A small plastic cable cap is screwed to a motor's cast boss by four M1.6 screws, and the joint must keep out water to IP65.

The cap has a rebate underneath, 0.95 deep. Measured from the cap's centre, its outer edge is a rectangle 12.1 along X and 14.7 along Y, cut in at each corner by an arc of radius 3.55 round X 5.3, Y 8.5. The rebate's ceiling is 0.9 wide inward from that edge. The cap's base seats hard on the boss, so the depth is fixed.

In the middle, a grommet's lip stands 0.9 high on the boss. It is an oval with round ends, 8.9 along X and 10.9 along Y, and must not be pinched. The screws are too small for much force. Up to 100 °C; 30,000 a year.

M1.6 screws in a plastic base cannot flatten a broad gasket, so this one needs a narrow crown. I mould it in NBR with a web 0.85 wide and round both upper edges to 0.3, which leaves a strip only 0.25 wide to meet the cap first. A ring cut from sheet would have a square top and need more force.

It is 1.2 high in a rebate of 0.95, so it is squeezed by 0.25, or 21%, once the cap's base is down.

The outline follows the rebate 0.1 inside its edge, round the four scallops, so the gasket lies inside the screws and their holes need no seal of their own. The grommet's lip at the scallops is what limits the web's width. A web of 1.05 clears the lip there by only 0.03 when free, and the squeeze bulges it by about 0.1 a side, so it presses some 0.07 into the lip. The web of 0.85 leaves 0.23 to the lip when free; it bulges by about 0.09 a side, so some 0.14 is left once the cap is down.

The model, in FreeCAD:

```python
"""Encoder cap gasket."""

import FreeCAD as App
import Part
from FreeCAD import Vector

ENCODER_CAP = dict(base=(13.8, 20), body=(13.2, 15.8), high=13.4, screws=(4.9, 7.9), scallop=(5.3, 8.5, 3), gland=7.1, nut=8.4, edge=0.5, draft=1)
CAP_WALL = 1.5
GASKET_T = 1.2
GASKET_INSET = 0.55


def corners(x, y):
    return [(x, y), (-x, y), (-x, -y), (x, -y)]


def cap_section(cap, inset, z, corner, height):
    """The outline of a cap's wall, scalloped round its four screws. X points to the gland."""
    x, y, radius = cap["scallop"]
    width = cap["body"][0] - 2 * inset
    length = cap["body"][1] - 2 * inset
    section = Part.makeBox(width, length, height, Vector(-width / 2, -length / 2, z))
    scallops = [Part.makeCylinder(radius + inset, height + 2, Vector(px, py, z - 1)) for px, py in corners(x, y)]
    section = section.cut(scallops)
    upright = [e for e in section.Edges if e.BoundBox.ZLength > height / 2]
    return section.makeFillet(corner, upright)


cap = ENCODER_CAP

gasket = cap_section(cap, GASKET_INSET + 0.1, 0, 0.8, GASKET_T)
gasket = gasket.cut(cap_section(cap, CAP_WALL, 0, 0.4, GASKET_T))  # clears the grommet's lip at the scallops
top_edges = [e for e in gasket.Edges if e.CenterOfMass.z > GASKET_T - 0.01]
gasket = gasket.makeFillet(0.3, top_edges)

result = gasket
Part.show(result)
```
